Three of these wheels roll between a 24-tooth sun and a 96-tooth ring, module 1 and 20 degrees, with their centres 30 mm from the sun's. Each turns at 2,133 rpm on 13 loose needles, Ø5 x 27.8, round a Ø15.95 pin, and takes 1,850 N at both meshes at once. It sits between two carrier walls 30.3 mm apart, with a hardened washer of 16 x 29 x 1 mm at each end and 0.3 mm of end play. Wheel, greased needles and washers slide in sideways as one set before the pin arrives, so nothing may drop out. With three in a reducer, 6,000 are needed a year.

The wheel has (96 - 24)/2 = 36 teeth. About 1,000 MPa on the flanks, and needles running straight in its bore, both call for a hard skin, so it is 16MnCr5: turned, hobbed, case-hardened, then ground in the bore while held by its teeth.

The bore is 15.95 + 2 × 5 + 0.008 = 25.958 mm, which gives the needles their running play. A separate bearing ring would eat into the rim, which is only 3.8 mm under the tooth roots.

Width is 29 mm. A recess 0.5 mm deep in each face holds a greased washer in place during loading. The washers stand out by half their thickness, so the set measures 30.0 mm between the walls. The recesses thin the rim to 2.05 mm at its ends. Between the washers, 28 mm remain for the 27.8 mm needles.

The part in FreeCAD (millimetres):

```python
"""Planet gear. Its ground bore is the needles' outer race."""

import FreeCAD as App
import Part
from FreeCAD import Vector
from math import acos, cos, degrees, hypot, pi, radians, sin, sqrt, tan

EDGE = 0.3
LEAD = 0.5
FINE_R = 0.2
MODULE, PRESSURE_ANGLE = 1, 20
PLANET_TEETH = 36
THINNING = 0.015
PLANET_D = MODULE * (PLANET_TEETH + 2)
PLANET_W = 29
NEEDLE_D = 5
PIN_D = 15.95  # it leaves 0.2 round the ring of needles, which so lock like an arch and stay in the planet without the pin
RACE_D = PIN_D + 2 * NEEDLE_D + 0.008  # the needles' grade is picked for this running clearance
THRUST_WASHER = (16, 29, 1)  # AS 1629
RECESS_D, RECESS_L = THRUST_WASHER[1] + 2 * FINE_R, 0.5  # in each face of a planet; it holds the greased washer while the set goes in
BREAK = ("C", EDGE)
LEAD_IN = ("C", LEAD)
FINE_ROOT = ("R", FINE_R)
PLANET_OUTSIDE = [(PLANET_D, 0, LEAD_IN), (PLANET_D, PLANET_W, LEAD_IN)]
PLANET_INSIDE = [
    (RECESS_D, 0), (RECESS_D, RECESS_L, FINE_ROOT), (RACE_D, RECESS_L, BREAK),
    (RACE_D, PLANET_W - RECESS_L, BREAK), (RECESS_D, PLANET_W - RECESS_L, FINE_ROOT), (RECESS_D, PLANET_W)]


def polar(radius, angle):
    return Vector(radius * cos(radians(angle)), radius * sin(radians(angle)), 0)


def half_section(outside, inside):
    """The face to revolve about Z. All its corners are square."""
    rows = outside + inside[::-1]
    points = [Vector(d / 2, 0, z) for d, z, *_ in rows]
    ends, corners = [], []
    for i, (row, corner) in enumerate(zip(rows, points)):
        if len(row) < 3:
            ends.append((corner, corner))
            corners.append(None)
            continue
        kind, size = row[2]
        back = (points[i - 1] - corner).normalize() * size
        ahead = (points[(i + 1) % len(points)] - corner).normalize() * size
        start, end = corner + back, corner + ahead
        ends.append((start, end))
        if kind == "C":
            corners.append(Part.LineSegment(start, end).toShape())
        else:
            middle = corner + (back + ahead) * (1 - 1 / sqrt(2))
            corners.append(Part.Arc(start, middle, end).toShape())
    edges = []
    for i, (start, end) in enumerate(ends):
        edges.append(Part.LineSegment(ends[i - 1][1], start).toShape())
        if corners[i] is not None:
            edges.append(corners[i])
    return Part.Face(Part.Wire(edges))


def half_tooth(teeth, radius, thinning):
    """Half the angle that an involute tooth spans at this radius."""
    pitch_r, alpha = MODULE * teeth / 2, radians(PRESSURE_ANGLE)
    local = acos(pitch_r * cos(alpha) / radius)
    return degrees((pi * MODULE / 2 - thinning) / (2 * pitch_r) + (tan(alpha) - alpha) - (tan(local) - local))


def tooth_gap(teeth):
    """One gap of a hobbed wheel that has a tooth on +X."""
    pitch_r, alpha, middle = MODULE * teeth / 2, radians(PRESSURE_ANGLE), 180 / teeth
    form_r = hypot(pitch_r * cos(alpha), pitch_r * sin(alpha) - MODULE / sin(alpha))
    radii = [form_r + (pitch_r + 1.2 * MODULE - form_r) * k / 5 for k in range(6)]
    near = [polar(r, half_tooth(teeth, r, THINNING)) for r in radii]
    far = [polar(r, 2 * middle - half_tooth(teeth, r, THINNING)) for r in radii]
    near_flank, far_flank = Part.BSplineCurve(), Part.BSplineCurve()
    near_flank.interpolate(near)
    far_flank.interpolate(far)
    return Part.Face(Part.Wire([
        near_flank.toShape(),
        Part.LineSegment(near[-1], far[-1]).toShape(),
        far_flank.toShape(),
        Part.Arc(far[0], polar(pitch_r - 1.25 * MODULE, middle), near[0]).toShape()]))


def teeth_of(gap, teeth):
    return [gap.rotated(Vector(0, 0, 0), Vector(0, 0, 1), 360 / teeth * k) for k in range(teeth)]


# turned by half a pitch, so that the seam falls in a gap and splits no tooth
section = half_section(PLANET_OUTSIDE, PLANET_INSIDE).rotated(Vector(0, 0, 0), Vector(0, 0, 1), 180 / PLANET_TEETH)
planet = section.revolve(Vector(0, 0, 0), Vector(0, 0, 1), 360)
gap = tooth_gap(PLANET_TEETH).extrude(Vector(0, 0, PLANET_W))
planet = planet.cut(teeth_of(gap, PLANET_TEETH))

result = planet
Part.show(result)
```
